Under a small quadcopter's nose a camera tilts inside a carrier, which itself rolls on a motor behind it. This is the carrier. Origin: where the roll axis (x, aft) and the tilt axis (y) cross; z is up.

- Roll motor's face at x 14.4, three M1.6 screws, 4 mm long, on a 4 mm radius.
- Camera 27.6 mm wide; its back sweeps a radius of 9.7 mm, with lugs to 11.2 mm between y 10.4 and 13.
- The lugs need a stop between z 3.4 and 5.2.
- Left: tilt motor 11 mm across, its 0.8 mm flange ending at y -19.3. Right: bearing 7 x 11 x 3 mm, glued in at y 15.6, with leads through its bore.
- Each side is closed by a cover 2 mm thick, with 1.4 mm thread-forming screws at (x, z) = (-7.1, 0) and (7, ±5.5).
- It rolls 35° each way below a surface at z 15.2, which has an opening 38.6 mm wide. Light weight matters.
- Two ribs of the roll motor's mount reach over the bar and stop the roll there: y ±6 to ±7.5, from x 12.8 aft, undersides at z 13.4.
- A visible silver part; 50,000 a year.

I join two hollow drums with a bar 2.2 mm thick behind the camera. The fork is 28.8 mm wide inside, which leaves the camera 0.6 mm a side, and the bar's face at x 12.2 clears the lugs by 1 mm. The drums have a radius of 9.9 mm and end at y ±21.3; rolled 35°, their upper corners rise into the opening and stay inside its edges. The bar's upper edge slopes down toward the back, to z 6.8 at x 12.8, and so meets the mount's ribs only at about 35°.

Each drum is a pocket on a 1.2 mm web, with three screw bosses. The left one has an 11.5 mm bore for the tilt motor, and its bosses stop 0.8 mm short to take the flange. The right one has an 11.1 mm seat, with room for adhesive round the bearing. A notch at the back of each drum lets the leads out. The covers lie flush inside a rim 0.95 mm thick.

A small block on the bar is the tilt stop. ABS moulds these thin walls and takes silver paint. The mould parts through the tilt axis, and a slide from each side forms the pocket.

The part in build123d (millimetres):

```python
"""Yoke."""

import math
from build123d import *

DRAFT = 0.6
COVE = 0.7
FOOT_COVE = 0.4
GIMBAL_PILOT = 1.1
M16_CLEAR = 1.8
DRUM_R, YOKE_R, YOKE_BACK, YOKE_BAR = 9.7, 9.9, 14.4, 2.2
YOKE_TAPER = [(9, 9.2), (YOKE_BACK, 5.8)]  # the side arm's upper edge
YOKE_IN, YOKE_WEB, YOKE_OUT, YOKE_COVER_T = 14.4, 15.6, 19.3, 2.0
YOKE_RIM, YOKE_SIDE = 0.95, YOKE_OUT + YOKE_COVER_T  # the covers lie flush within a rim
YOKE_SCREWS = [(-7.1, 0), (7, 5.5), (7, -5.5)]
TILT_MOTOR_D = 11
TILT_FLANGE = 0.8
TILT_STOP_Y = (10.4, 13)
TILT_STOP_Z = (3.4, 5.2)
ROLL_BELL_HOLES = 4
IDLER, IDLER_GAP = (7, 11, 3), 0.1  # bearing MR117, whose bore passes the camera's plugs, and the room for adhesive on each of its diameters


def outline(points, radius=0):
    """A flat face through corners (x, y) or (x, y, radius)."""
    corners = [Vector(p[0], p[1]) for p in points]
    runs = []
    for k, here in enumerate(corners):
        r = points[k][2] if len(points[k]) > 2 else radius
        back, on = (corners[k - 1] - here).normalized(), (corners[(k + 1) % len(corners)] - here).normalized()
        half = math.radians(back.get_angle(on)) / 2
        runs.append((here + back * r / math.tan(half), here + (back + on).normalized() * (r / math.sin(half) - r), here + on * r / math.tan(half)) if r else (here,))
    edges = []
    for run, following in zip(runs, runs[1:] + runs[:1]):
        edges += [Edge.make_three_point_arc(*run)] if len(run) > 1 else []
        edges += [Edge.make_line(run[-1], following[0])] if (run[-1] - following[0]).length > 1e-6 else []
    return Face(Wire(edges))


def oblong(x0, x1, y0, y1, radius=0):
    return outline([(x0, y0), (x1, y0), (x1, y1), (x0, y1)], radius)


def mirrored(half):
    """The corners of a whole outline from those on its +y side."""
    return [*half, *[(p[0], -p[1], *p[2:]) for p in reversed(half) if p[1]]]


def drafted(face, start, end, angle=DRAFT, plane=Plane.XY):
    """The face, full size at height start above the plane, and drawn in by the draft toward end."""
    face = face.faces()[0]
    face = face if face.normal_at().Z > 0 else -face
    way = (0, 0, abs(end - start))
    solid = Solid.extrude_taper(face, way, angle) if angle else Solid.extrude(face, way)
    return plane.location * Pos(0, 0, start) * (solid if (solid.center().Z > 0) == (end > start) else solid.mirror(Plane.XY))


def peg(at, d, start, end, angle=DRAFT, plane=Plane.XY):
    """A boss or a core pin: d across at height start, narrowing by the draft toward end."""
    height = abs(end - start)
    base = Plane((*at, start), x_dir=(1, 0, 0), z_dir=(0, 0, end - start))
    solid = Solid.make_cone(d / 2, d / 2 - height * math.tan(math.radians(angle)), height, base) if angle else Solid.make_cylinder(d / 2, height, base)
    return plane.location * solid


def lean(height, angle=DRAFT):
    return height * math.tan(math.radians(angle))


def polar(r, angle):
    return r * math.cos(math.radians(angle)), r * math.sin(math.radians(angle))


def coved(room, end, axis=Axis.Z):
    """The room, rounded where its walls meet its first (0) or its last (-1) face along the axis."""
    return room.fillet(COVE, room.faces().sort_by(axis)[end].edges())


def footed(rib, floor, plane=Plane.XY):
    """The rib or boss with a radius round its foot, where it stands on a floor at that height above the plane."""
    level = plane.offset(floor)
    foot = level.to_local_coords((rib & Face.make_rect(400, 400, level)).face())
    sunk = math.copysign(FOOT_COVE, floor - plane.to_local_coords(rib.center()).Z)
    pad = drafted(Face(foot.outer_wire().offset_2d(FOOT_COVE + 0.05, Kind.INTERSECTION)), 0, sunk, 0, level)
    both = (rib + pad).solid()
    return both.fillet(FOOT_COVE, [edge for face in both.faces().filter_by(level) if abs(level.to_local_coords(face.center()).Z) < 0.01 for wire in face.inner_wires() for edge in wire.edges()])


ACROSS = Plane(origin=(0, 0, 0), x_dir=(1, 0, 0), z_dir=(0, 1, 0))  # heights are y; the outlines drawn on it are symmetric


def yoke_side(inset=0):
    (x1, z1), (x2, z2) = YOKE_TAPER
    r = YOKE_R - inset
    tangent = polar(r, 90 - math.degrees(math.atan2(YOKE_R - z1, x1)))
    with BuildSketch() as side:
        Circle(r)
        add(outline(mirrored([(0, 0), tangent, (x1 - 0.3 * inset, z1 - inset, 3), (x2 - inset, z2 - 0.55 * inset, 1)])))
    return side.face()


def yoke_fork():
    """The room for the camera, between the drums."""
    return coved(drafted(oblong(-YOKE_IN - lean(20), YOKE_IN + lean(20), -20, 20), -20, YOKE_BACK - YOKE_BAR, DRAFT, Plane.YZ), -1, Axis.X)


def yoke_pocket(side):
    """The inside of a drum, with its bosses left standing: the left takes the tilt motor, the right the bearing."""
    boss_top = YOKE_OUT - (TILT_FLANGE if side < 0 else 0)
    with BuildPart() as room:
        add(drafted(yoke_side(YOKE_RIM), side * YOKE_SIDE, side * YOKE_OUT, DRAFT, ACROSS))
        add(coved(drafted(yoke_side(YOKE_RIM + 0.35), side * YOKE_OUT, side * YOKE_WEB, DRAFT, ACROSS), -(side < 0), Axis.Y))
        add([footed(peg(at, 3.4, side * (YOKE_WEB - 0.5), side * boss_top, DRAFT, ACROSS), side * YOKE_WEB, ACROSS) for at in YOKE_SCREWS], mode=Mode.SUBTRACT)
        if side < 0:
            add(peg((0, 0), TILT_MOTOR_D + 0.5, -YOKE_OUT, -YOKE_IN + 0.4, DRAFT, ACROSS))
        else:
            add(footed(peg((0, 0), IDLER[1] + 2.4, YOKE_WEB - 0.5, YOKE_WEB + IDLER[2], DRAFT, ACROSS), YOKE_WEB, ACROSS), mode=Mode.SUBTRACT)
            add([peg((0, 0), IDLER[1] + IDLER_GAP, YOKE_OUT, YOKE_WEB, 0, ACROSS), peg((0, 0), IDLER[1] - 1, YOKE_OUT, YOKE_IN - 0.4, 0, ACROSS)])
        add([peg(at, GIMBAL_PILOT + 0.03, side * YOKE_OUT, side * (YOKE_IN - 0.4), 0.5, ACROSS) for at in YOKE_SCREWS])
        add(drafted(oblong(YOKE_BACK - 2, YOKE_BACK + 1, -1.7, 1.7), side * YOKE_SIDE, side * YOKE_WEB, 3, ACROSS))  # way out for the lead
    return room.part


def three_holes(r):
    return [polar(r, 120 * k) for k in range(3)]


with BuildPart() as yoke:
    add(drafted(yoke_side(), -YOKE_SIDE, YOKE_SIDE, 0, ACROSS))
    fillet(yoke.edges().filter_by(Plane.XZ), 0.3)
    add(yoke_fork(), mode=Mode.SUBTRACT)
    add(drafted(oblong(*TILT_STOP_Y, *TILT_STOP_Z), YOKE_BACK - YOKE_BAR + 0.1, DRUM_R - 2, DRAFT, Plane.YZ) - peg((0, 0), 2 * DRUM_R + 0.6, 0, YOKE_IN, 0, ACROSS))  # tilt stop
    add([*yoke_pocket(-1).solids(), *yoke_pocket(1).solids()], mode=Mode.SUBTRACT)
    add([peg(at, M16_CLEAR, YOKE_BACK - YOKE_BAR, YOKE_BACK, 0, Plane.YZ) for at in three_holes(ROLL_BELL_HOLES)], mode=Mode.SUBTRACT)

result = yoke.part
```
